Each of two wafer-handling arms has a shaft that runs up through its hollow shoulder spindle and swings the upper arm. One arm works in vacuum.

Depths run from the shaft's top.

- Top: a 4 mm lid with three countersunk M3 holes on a 10 mm circle.
- 1 to 7 mm: 17 mm vacuum lip seal.
- 8 to 13 and 143 to 148 mm: bearings 17 x 26 x 5, inner rings 19.9 mm outside. The shaft enters from below with the lower one on it. Retaining compound fixes the upper one's inner ring to the shaft.
- 154 mm: tip of the motor's 8 mm shaft, flatted 1 mm deep; motor's face at 174 mm.
- 160 mm: a 2 mm range inductive sensor, tip at radius 15.6 mm, detects home, 45° anticlockwise from a lid hole, seen from above.
- Free diameter: 22 mm between the bearings, 28 mm from 148 to 152 mm, 33 mm below.
- Peak torque 6 N m.
- 120 a year.

One turned 304 shaft links motor and arm over 168 mm. Stainless steel needs no plating that could flake under the seal or in vacuum.

The fits follow the assembly. The upper bearing and the seal are slid on from above, so nearly all the length above the collar is 16.96 mm. Only the 5 mm inside the lower bearing are 17 mm, for a press fit. Below them a 19.6 mm shoulder touches the inner ring alone. In the vacuum arm it also takes the air's upward push, 0.101 MPa x 227 mm² = 23 N.

The 24 mm collar has a reamed 8 mm bore, 16 mm deep, for the motor's shaft. Its M4 cross thread lies at the sensor's height and angle. A 12 mm set screw on the motor's flat stands 3 mm proud, so it also serves as the home flag.

At the M3 holes the peak torque gives 6000 x 8.48 / 7570 mm⁴ = 6.7 MPa. The set screw's hold is to be tested.

The model, in OpenSCAD:

```openscad
// Reach shaft. Ground. Only the lower bearing's seat is a press fit; the seal's land slides through both bearings.
// z points up and the shaft's top is at z = 78, so a depth d in the brief is z = 78 - d.

$fn = 96;
eps = 0.01;

SHAFT_SCREWS = [for (k = [0:2]) 10 / 2 * [cos(120 * k), sin(120 * k)]];
SPINDLE_END = -70;
COLLAR_END = -90;
SLIDING = 0.02;  // play of a ground or finely turned seat that slides together
REACH_SHAFT_D = 17;
UPPER_Z = 62;
UPPER_H = 16;

top = UPPER_Z + UPPER_H;
seat = REACH_SHAFT_D / 2;
land = (REACH_SHAFT_D - 2 * SLIDING) / 2;

difference() {
    rotate_extrude()
        polygon([
            [0, top], [land - 0.5, top], [land, top - 1],
            [land, SPINDLE_END + 5], [seat, SPINDLE_END + 5], [seat, SPINDLE_END],
            [9.8, SPINDLE_END], [9.8, SPINDLE_END - 1],
            [12, SPINDLE_END - 1], [12, COLLAR_END], [0, COLLAR_END]
        ]);

    translate([0, 0, COLLAR_END - eps])
        cylinder(d = 8, h = 16 + eps);

    translate([0, 0, COLLAR_END + 8])
        rotate([0, 90, 45])
            cylinder(d = 4, h = 13);

    for (p = SHAFT_SCREWS)
        translate([p[0], p[1], top - 8])
            cylinder(d = 3, h = 8 + eps);
}
```
